Reading the height of a roller carrier takes a fixed mark in front of a scale that travels 46 mm up and down with it. The mark is held on the inner face of a fixed ear, by two M3 threads side by side, 5 and 14 mm from the ear's front edge, and its reading line belongs 4 mm above them. The scale's face stands 13 mm ahead of that edge, at right angles to the inner face, and spans 1 to 15 mm outward from that face's plane, while the block that carries it ends level with the plane; the machine has two supports that mirror each other, stands in an oily workshop where hands brush past, and 200 marks are needed a year.

The mark has to come from the ear's inner face, pass beside the scale's block and turn in front of the scale. One strip of 2 mm steel sheet, cut by laser and folded once, does that. Flat on the ear, its leg would have no gap to the block's end, and a block that is 0.1 mm too long would rub on it. So a 0.5 mm thick M3 washer goes between leg and ear at each screw, which gives a gap of 0.5 mm.

The folded tab stands 2 mm off the scale, and its upper edge, broken by 0.3 mm, 2.3 mm: it does not rub, but the reading shifts with the viewing angle, by 2.3 mm from 45° above. It is read with the eye level with the edge. With the washers it ends 0.5 mm short of the middle of the scale's width and leaves the outer half open to view.

The strip is 8 mm wide with its holes on the centre line, so its upper edge lies 4 mm above the threads and serves as the reading line. Turned over, the same piece fits the mirrored support with its edge at the same height. Two screws 9 mm apart keep a knock from twisting it. Left square, the cut edges would scratch a hand that brushes past, so they are broken by 0.3 mm before the strip is folded. The upper edge keeps a flat of 1.4 mm at its full height, and the reading does not shift.

The model, in CadQuery:

```python
"""Pointer."""

import cadquery as cq

EAR_T = 16
CARRIER_Y = 170
SCALE = (14, 62, 1)
POINTER_W = 8
POINTER_T = 2
POINTER_SCREWS = (-144, -153)


def make_pointer():
    """Screwed to the front ear's inner face, and folded round before the scale.

    x = 0 is the leg's back, which washers hold 0.5 off that face, and x runs outward; y = 0 is the support's middle, 158 behind the ear's front edge; z = 0 is the height of the threads.
    The cut edges are drawn square, and broken by 0.3 in the making.
    """
    reach = CARRIER_Y + SCALE[2] + 2 * POINTER_T
    top = POINTER_SCREWS[0] + POINTER_W / 2
    pointer = (
        cq.Workplane("XY")
        .polyline([
            (-POINTER_T, top),
            (-POINTER_T, -reach),
            (EAR_T / 2, -reach),
            (EAR_T / 2, -reach + POINTER_T),
            (0, -reach + POINTER_T),
            (0, top),
        ])
        .close()
        .extrude(POINTER_W / 2, both=True)
        .edges(cq.selectors.NearestToPointSelector((0, -reach + POINTER_T, 0)))
        .fillet(POINTER_T)
        .edges(cq.selectors.NearestToPointSelector((-POINTER_T, -reach, 0)))
        .fillet(2 * POINTER_T)
    )
    holes = (
        cq.Workplane("YZ")
        .pushPoints([(y, 0) for y in POINTER_SCREWS])
        .circle(3.4 / 2)
        .extrude(-POINTER_T)
    )
    return pointer.cut(holes)


result = make_pointer()
```
